- Yearly quantity 50,000, for a car's steering servo.
- This gear takes the drive from a small pinion at about 3:1 and turns the last pinion of the train, which is pressed into it from below.
- Datum: its underside, z 0, on its axis; mm.
- Driving pinion: 11 teeth, module 0.4, shift +0.5, axis 9.0 away, z -0.4 to 2.4.
- Pressed-in pinion: shoulder at z 0, spigot of stub teeth 5.0 across and 2.4 long.
- The output shaft, 6.5 across, stands 10.4 away. A wheel turns below z -0.4, and a fixed seat ends at z 2.6.
- Torque 0.293 N·m at stall; 200 rpm running free.
- Greased; fine dust may get in.

Centres of 9.0 mm at module 0.4 leave 34 teeth for this wheel, a ratio of 3.09. Its shift of -0.5 balances the pinion's and brings the tip diameter to 14 mm. That passes the output shaft with 0.15 mm, so the wheel could hardly be larger.

Stall puts 0.293 / 0.0068 = 43 N on the teeth. Over a 2.4 mm face, with a form factor of 0.28, the root sees about 160 MPa. Pressure on the flanks is the real limit, at an estimated 1,100 MPa, which is too much for brass. I take 42CrMo4 bar, already tempered to 30 HRC. It can still be turned, reamed and hobbed, and with no hardening afterwards the teeth do not distort.

The wheel is a plain disc. Its hole is 4.97 mm, so the pinion's stub teeth press in 0.03 mm tight at any angle, with a countersink on the side where they enter.

The part in CadQuery (millimetres):

```python
"""Third wheel, drawn upside down: z = 0 here is its upper face, and the pinion enters at z = 2.4, which is the brief's underside."""

import math
import cadquery as cq


class Gear:
    def __init__(self, module, teeth, shift, tip_d, face, thinned=0.02):
        self.module = module
        self.teeth = teeth
        self.shift = shift
        self.tip_d = tip_d
        self.face = face
        self.thinned = thinned  # its share of the backlash


WHEEL_3 = Gear(0.4, 34, -0.5, 14, 2.4)
LARGE_SPIGOT_D = 5
PRESSURE_ANGLE = 20
SPIGOT_PRESS = 0.03
LEAD_IN = 0.3


def polar(r, degrees):
    return r * math.cos(math.radians(degrees)), r * math.sin(math.radians(degrees))


def root_d(gear):
    return gear.module * (gear.teeth - 2.5 + 2 * gear.shift)


def tooth_gaps(gear):
    """The gaps between involute teeth, with one tooth on +x."""
    alpha = math.radians(PRESSURE_ANGLE)
    pitch_r = gear.module * gear.teeth / 2
    base_r, root_r, outer_r = pitch_r * math.cos(alpha), root_d(gear) / 2, gear.tip_d / 2 + 0.01
    thickness = gear.module * (math.pi / 2 + 2 * gear.shift * math.tan(alpha)) - gear.thinned

    def involute(angle):
        return math.tan(angle) - angle

    def flank(r):
        half_tooth = thickness / 2 / pitch_r + involute(alpha) - involute(math.acos(min(1, base_r / r)))
        return polar(r, 180 / gear.teeth - math.degrees(half_tooth))

    upper = [flank(root_r + (outer_r - root_r) * k / 4) for k in range(5)]
    lower = [(x, -y) for x, y in upper]
    gap = (
        cq.Workplane("XY")
        .moveTo(*upper[0])
        .spline(upper[1:], includeCurrent=True)
        .lineTo(outer_r + gear.module, 0)
        .lineTo(*lower[-1])
        .spline(lower[-2::-1], includeCurrent=True)
        .threePointArc((root_r, 0), upper[0])
        .close()
        .extrude(gear.face)
        .val()
    )
    return (
        cq.Workplane("XY")
        .polarArray(0, 180 / gear.teeth, 360, gear.teeth)
        .eachpoint(lambda loc: gap.moved(loc))
    )


gear = WHEEL_3
spigot_d = LARGE_SPIGOT_D

result = (
    cq.Workplane("XY")
    .circle(gear.tip_d / 2)
    .extrude(gear.face)
    .cut(tooth_gaps(gear))
    .faces(">Z")
    .workplane(origin=(0, 0, gear.face))
    .cskHole(spigot_d - SPIGOT_PRESS, spigot_d + 2 * LEAD_IN, 90)
)
```
